Under each lower electrode of a resistance welder, a support must carry 400 N to an earthed steel deck and keep the welding current out of it. On top sits a live bronze foot, 50 x 44 mm, with its underside 30 mm above the deck and two M5 threads 34 mm apart along the strip. An M8 screw head with a 16 mm washer projects 9.6 mm below the middle of that foot. The deck has two M6 threads, 68 mm apart on the same line. Parts get warm from repeated welds in a dry workshop. The yearly number is 36.

Insulation and compression come first. Phenolic laminate does both, and unlike a thermoplastic it doesn't soften when the foot gets warm. It is milled from a block and needs no coating.

- **Stepped shape:** a flange, 86 x 72 x 22 mm, takes the deck screws, and a 50 x 44 mm step rises to 30 mm under the foot. On that area 400 N is about 0.2 MPa.
- **Live screws from below:** the foot's M5 screws sit in counterbores 18 mm deep. With washer and head, they end 12 mm above the deck.
- **Middle hole:** 18 mm wide, it clears the M8 screw's washer. That head ends about 20 mm above the deck.
- **Earthed screws:** the M6 heads are sunk 7 mm into the flange, which keeps about 8 mm of air between them and the live foot.
- **Washers everywhere:** the counterbores are wide enough for them, because laminate crushes under a bare screw head.

The part in CadQuery (millimetres):

```python
"""Electrode base."""

import cadquery as cq

CLEARANCE = {3: 3.4, 4: 4.5, 5: 5.5, 6: 6.6, 8: 9}
WASHER = {4: (4.3, 9, 0.8), 5: (5.3, 10, 1), 6: (6.4, 12, 1.6), 8: (8.4, 16, 1.6)}  # ISO 7089
WELD_BASE, WELD_STEP, WELD_BASE_SCREWS_APART = (86, 72, 22), (50, 44, 40), 68
ELECTRODE_FOOT = 10
FOOT_SCREWS_APART = 34
FOOT_SCREWS_H = 18


def span(size, middle=0):
    return middle - size / 2, middle + size / 2


def slab(width, depth, radius, height):
    """A rectangle with round corners, standing on the ground."""
    return cq.Workplane("XY").box(width, depth, height, centered=(True, True, False)).edges("|Z").fillet(radius)


top = WELD_STEP[2] - ELECTRODE_FOOT
base = slab(*WELD_BASE[:2], 4, WELD_BASE[2]).union(slab(*WELD_STEP[:2], 4, top))
base = (
    base.faces("<Z")
    .workplane(origin=(0, 0, 0))
    .hole(WASHER[8][1] + 2)
    .faces("<Z")
    .workplane(origin=(0, 0, 0))
    .pushPoints([(x, 0) for x in span(FOOT_SCREWS_APART)])
    .cboreHole(CLEARANCE[5], WASHER[5][1] + 1, FOOT_SCREWS_H)  # the live screws stay clear of the deck
)
base = (
    base.copyWorkplane(cq.Workplane("XY", origin=(0, 0, WELD_BASE[2])))
    .pushPoints([(x, 0) for x in span(WELD_BASE_SCREWS_APART)])
    .cboreHole(CLEARANCE[6], WASHER[6][1] + 1, 7)
)

result = base
```
